Near each end of a toy's lift shaft, a 5 mm hexagon that swings 82 degrees, a part is needed that pushes a link, works a limit switch and meets the end stops. From the shaft's axis: the acetal link's 5.25 mm eye, 2.4 mm thick, is centred 12 mm out and kept on by a 2.6 mm screw with a 7 mm head; opposite it, at one end of the swing, a switch plunger starts at 7.2 mm and must be pressed 1.8 mm of its 2.1; stops about 3 mm across stand 12 mm out, 29.4 degrees beyond the link's end positions. There is 4.2 mm along the shaft between a bush and the next hub, a clutch limits the shaft to 0.4 N m, which can push 45 N through the link, and the yearly need is 200,000.

Three jobs on one hexagon fit in one flat piece 3.7 mm thick. Acetal is chosen because it slides well on the plunger, and it is moulded in a simple two-plate tool. The link is acetal too, and acetal wears and squeaks on itself, so the pin gets a little silicone grease before the link goes on.

The pin is 4.95 mm across and 2.7 mm high, so the screw's head stops on it and leaves the link 0.3 mm of float. Its 2.08 mm screw hole runs right through the arm, which gives the thread its length.

The round hub has a radius of 7 mm and clears the resting plunger by 0.2 mm. Opposite the pin, a smooth lobe rises 2 mm to a radius of 9, which presses the plunger by the 1.8 mm asked for.

The arm's end has a radius of 4.4 mm, and its flank meets the stops at the right angle, 10.5 mm from the axis, with about 38 N. In the hexagon, 0.4 N m spread over the loaded half of each flat, 3.3 mm long behind the lead-in, is about 20 MPa on average, well within acetal's strength.

The part in CadQuery (millimetres):

```python
"""Crank, drawn about the shaft's axis Z. Its arm points along +X, with the pin standing up from its end, and the lobe that works a limit switch along -X."""

import math
import cadquery as cq

PILOT = 2.08
HEX_BORE = 5.06
JOURNAL = 5
EYE_R = 4.4
LEAD = 0.4  # lead-in on pivots, bores and sockets
CORE_DRAFT = 0.6  # degrees
CORE = math.tan(math.radians(CORE_DRAFT))  # draft of core pins
CRANK_R = 12
CRANK_Y = (20.2, 23.9)
CRANK_HUB = 7
LOBE = 2
LINK_T = 2.4


def polar(r, degrees):
    return r * math.cos(math.radians(degrees)), r * math.sin(math.radians(degrees))


def hexagon(flats):
    return cq.Workplane("XY").polygon(6, 2 * flats / math.sqrt(3))


t = CRANK_Y[1] - CRANK_Y[0]
top = t + LINK_T + 0.3

hub = cq.Workplane("XY").circle(CRANK_HUB).extrude(t)
arm = cq.Workplane("XY").center(CRANK_R / 2, 0).slot2D(CRANK_R + 2 * EYE_R, 2 * EYE_R).extrude(t)

rim = [polar(CRANK_HUB + LOBE * rise, 180 + turn) for turn, rise in ((-38, -0.02), (-19, 0.66), (0, 1), (19, 0.66), (38, -0.02))]
lobe = (
    cq.Workplane("XY")
    .moveTo(0, 0)
    .lineTo(*rim[0])
    .spline(rim[1:], includeCurrent=True)
    .close()
    .extrude(t)
)

# A drafted pivot, with a lead-in at its tip
pin_r = (JOURNAL - 0.05) / 2
knee = top - LEAD
pin = (
    cq.Workplane("XZ", origin=(CRANK_R, 0, 0))
    .polyline([(0, t), (pin_r + CORE * (knee - t), t), (pin_r, knee), (pin_r - LEAD / 2, top), (0, top)])
    .close()
    .revolve(360, (0, 0), (0, 1))
)

# A cored hole, PILOT across at its mouth on the pin's tip
pilot = (
    cq.Workplane("XZ", origin=(CRANK_R, 0, 0))
    .polyline([(0, 0), (PILOT / 2 - CORE * top, 0), (PILOT / 2, top), (0, top)])
    .close()
    .revolve(360, (0, 0), (0, 1))
)

# A hexagon hole that is a slip fit on the 5 mm bar at t, with a lead-in at 0
wide = HEX_BORE + 2 * CORE * t
socket = hexagon(wide).extrude(t, taper=CORE_DRAFT)
socket_mouth = hexagon(wide + 1.5 * LEAD).extrude(LEAD + 0.2, taper=35)

result = hub.union(arm).union(lobe).union(pin).cut(socket).cut(socket_mouth).cut(pilot)
```
